Design the pinion for the second-last mesh of a servo gearbox, which passes on 0.21 N m at stall and reduces the speed 49 : 12 from about 815 rpm. It turns in grease on a fixed 1.99 mm pin between thrust faces at -0.1 and 5.15 mm from its lower end. There it carries a hollow wheel by a 1.6 mm thick web, from 0 to 1.6 mm, and it drives a 49-tooth steel wheel (module 0.3, 20 degrees, shift -0.4) from 2.75 to 5.05 mm on 9.15 mm centres; 100,000 a year are needed.

Twelve teeth of module 0.3 follow from the ratio and the centres. At that count plain teeth would be undercut, so they have a shift of +0.4. This also thickens the steel under them: the roots lie at 1.55 mm radius, 0.54 mm outside the 2.02 mm bore.

The part is 5.05 mm long, which leaves 0.1 mm of end play at each face. It is turned from case-hardening bar, reamed and hobbed in one pass. It is then pressed soft into its wheel, which is of the same steel, and the pair is hardened as one.

Over the lowest 1.6 mm the teeth are cut down from 4.4 to 3.9 mm across. They key into a broached hole in the wheel's web, with a chamfered end to start the press, and the full teeth above are the shoulder. No separate key or weld is needed at this size.

The model, in build123d:

```python
"""Second pinion."""

import math
from typing import NamedTuple
from build123d import *

class Teeth(NamedTuple):
    module: float
    count: int
    shift: float
    backlash: float

    @property
    def pitch_r(self):
        return self.module * self.count / 2

    @property
    def tip_r(self):
        return self.pitch_r + self.module * (1 + self.shift)

    @property
    def root_r(self):
        return self.pitch_r - self.module * (1.25 - self.shift)


PRESSURE_ANGLE, BACKLASH, SHIFT = 20, 0.015, 0.4
PINION_1 = Teeth(0.3, 12, SHIFT, BACKLASH)
PINION_2 = PINION_1
LEAD_IN = 0.3
FACE_ROOM = 0.35
PINION_BORE = 2.02  # reamed 0.02 over, for what pressing and hardening close; with the teeth's backlash, 0.9 degree of play at the output
GEAR_1_Z = -1.15
WHEEL_1_H = 1.2
GEARS_TOP = 8.85
HAT_H = 5
HAT_DEPTH = 3.4
SMALL_STUB_D = 3.9
WHEEL_2_Z = GEAR_1_Z + WHEEL_1_H + FACE_ROOM
PINION_2_Z = WHEEL_2_Z + HAT_DEPTH
PINION_2_H = GEARS_TOP - PINION_2_Z


def polar(r, degrees):
    return r * math.cos(math.radians(degrees)), r * math.sin(math.radians(degrees))


def level(z, down=False):
    return Plane(origin=(0, 0, z), x_dir=(1, 0, 0), z_dir=(0, 0, -1 if down else 1))


def section(points, x=0, y=0):
    """Half a section, as (radius, z), of something round about the upright through x, y."""
    with BuildSketch(Plane.XZ.offset(-y)) as sketch:
        Polygon(*[(x + r, z) for r, z in points], align=None)
    return sketch.sketch


def half_tooth(teeth, r):
    """Half the angle that an involute tooth covers at radius r, in degrees."""
    angle = math.radians(PRESSURE_ANGLE)
    roll = math.acos(min(1, teeth.pitch_r * math.cos(angle) / r))
    thickness = teeth.module * (math.pi / 2 + 2 * teeth.shift * math.tan(angle)) - teeth.backlash
    return math.degrees(thickness / (2 * teeth.pitch_r) + math.tan(angle) - angle - math.tan(roll) + roll)


def flank(teeth, tip_r):
    """One flank from root to tip, as (radius, angle from the tooth's middle)."""
    start = max(teeth.pitch_r * math.cos(math.radians(PRESSURE_ANGLE)), teeth.root_r + 0.3 * teeth.module)
    involute = [(r, half_tooth(teeth, r)) for r in (start, (start + tip_r) / 2, tip_r)]
    foot = 0.6 * involute[0][1] + 0.4 * 180 / teeth.count
    return [(teeth.root_r, foot), *involute]


def toothed(teeth, z=0, tip_r=None):
    """The outline of a spur gear, one tooth on +x."""
    side, pitch = flank(teeth, tip_r or teeth.tip_r), 360 / teeth.count
    rising, falling = ([polar(r, way * a) for r, a in side] for way in (-1, 1))
    with BuildLine() as tooth:
        Line(*rising[:2])
        ThreePointArc(*rising[1:])
        ThreePointArc(rising[-1], (side[-1][0], 0), falling[-1])
        ThreePointArc(*falling[:0:-1])
        Polyline(falling[1], falling[0], polar(side[0][0], pitch - side[0][1]))
    with BuildSketch(level(z)) as sketch:
        make_face([edge.rotate(Axis.Z, k * pitch) for k in range(teeth.count) for edge in tooth.edges()])
    return sketch.sketch


teeth = PINION_2
height = PINION_2_H
stub_d = SMALL_STUB_D
stub_h = HAT_H - HAT_DEPTH
stub_on_top = False

end, inward = (height, -1) if stub_on_top else (0, 1)
r = stub_d / 2
with BuildPart() as gear:
    extrude(toothed(teeth, 0 if stub_on_top else stub_h), amount=height - stub_h)
    extrude(toothed(teeth, end, r), amount=inward * stub_h)
    revolve(section([(r - LEAD_IN, end), (r + LEAD_IN, end), (r + LEAD_IN, end + inward * 2 * LEAD_IN)]), Axis.Z, mode=Mode.SUBTRACT)
    Hole(PINION_BORE / 2)

result = gear.part
```
